We need the floor that a racing quadcopter's battery is strapped to. Measure from the craft's centre, y rearward, with z = 0 at the floor's underside.

It sits between two upright side plates, 2 mm thick, with inner faces at x = ±19.5. Each has slots 1.7 mm high with 4 mm of straight length, at y = -2.5 and 23.5. Two 4.5 mm round bars cross directly underneath at y = -9 and 21.5. A bulkhead 2 mm thick stands at y = -42 to -40, and its foot, 14 mm wide, must be located here.

The battery is 34 mm wide and lies from y = -38.4 to 33.6 on soft pads. A 16 mm strap at y = 10.5 goes round battery and floor together and must not creep along. Antenna plugs need the space behind y = 35. On each side plate's inner face a screw head, 3.5 mm across and 1.3 mm high, stands at y = 30, z = 3.3.

At full throttle the battery presses down with 9 N. Quantity: 10,000 a year.

The two bars carry the load, so the deck can be thin: 1.5 mm phenolic laminate, routed. Half of the 9 N acts about 11 mm ahead of the front bar, which gives 4.5 × 11.4/(39 × 1.5²/6) = 3.5 MPa. That is very little.

The deck is 39 mm wide and 76 mm long. Two tabs on each side enter the side plates' slots with 0.1 mm above and below, so the deck is held without screws. A router can't cut a sharp inside corner, so each tab root has a relief of 0.8 mm radius and the tab's shoulder seats fully.

Notches 17.6 mm long bring the deck down to the battery's 34 mm at the strap. The strap then pulls straight down the battery's sides and can't wander.

A slot 2.2 mm wide near the front locates the bulkhead's foot.

Both rear corners have a 3.5 mm chamfer at 45°, for the two screw heads at y = 30. Corners with the front's 2 mm radius would pass only 3.3 - 1.75 - 1.5 = 0.05 mm under them, and 1.5 mm sheet varies by more than that. The chamfered edge comes under a head no further back than y = 28.8, at x = 18.2. There the head's underside is 3.3 - √(1.75² - 1.2²) = 2.0 mm up, which leaves 0.5 mm over the deck.

The part in build123d (millimetres):

```python
"""Battery deck."""

from build123d import *

TAB_PLAY = 0.1
RELIEF = 0.8  # radius at the root of a routed tab
SIDES = (-1, 1)
SIDE_X, SIDE_T = 21.5, 2
SIDE_IN = SIDE_X - SIDE_T
DECK_T = 1.5
DECK_Y = (-45, 31)
REAR_CHAMFER = 3.5  # clears the screw heads on the side plates
DECK_TABS = (-2.5, 23.5)
DECK_TAB_L = 4
BULKHEAD_Y = -42
BULKHEAD_T = 2
BULKHEAD_FOOT_W = 14
BATTERY = (34, 72, 29)
STRAP_Y = 10.5
STRAP_W = 16


def middle(span):
    return (span[0] + span[1]) / 2


def length(span):
    return span[1] - span[0]


with BuildPart() as deck:
    with BuildSketch():
        with Locations((0, middle(DECK_Y))):
            RectangleRounded(2 * SIDE_IN, length(DECK_Y), 2)
        with Locations(*[(s * SIDE_IN, DECK_Y[1]) for s in SIDES]):
            RegularPolygon(REAR_CHAMFER, 4, mode=Mode.SUBTRACT)  # a square set cornerwise cuts each chamfer
        with Locations(*[(0, y) for y in DECK_TABS]):
            Rectangle(2 * SIDE_X, DECK_TAB_L)
            with GridLocations(2 * SIDE_IN, DECK_TAB_L + 2 * RELIEF, 2, 2):
                Circle(RELIEF, mode=Mode.SUBTRACT)
        with Locations(*[(s * (BATTERY[0] / 2 + 3), STRAP_Y) for s in SIDES]):
            RectangleRounded(6, STRAP_W + 2 * RELIEF, RELIEF, mode=Mode.SUBTRACT)  # the strap's notches
        with Locations((0, BULKHEAD_Y + BULKHEAD_T / 2)):
            SlotCenterToCenter(BULKHEAD_FOOT_W, BULKHEAD_T + 2 * TAB_PLAY, mode=Mode.SUBTRACT)
    extrude(amount=DECK_T)

result = deck.part
```
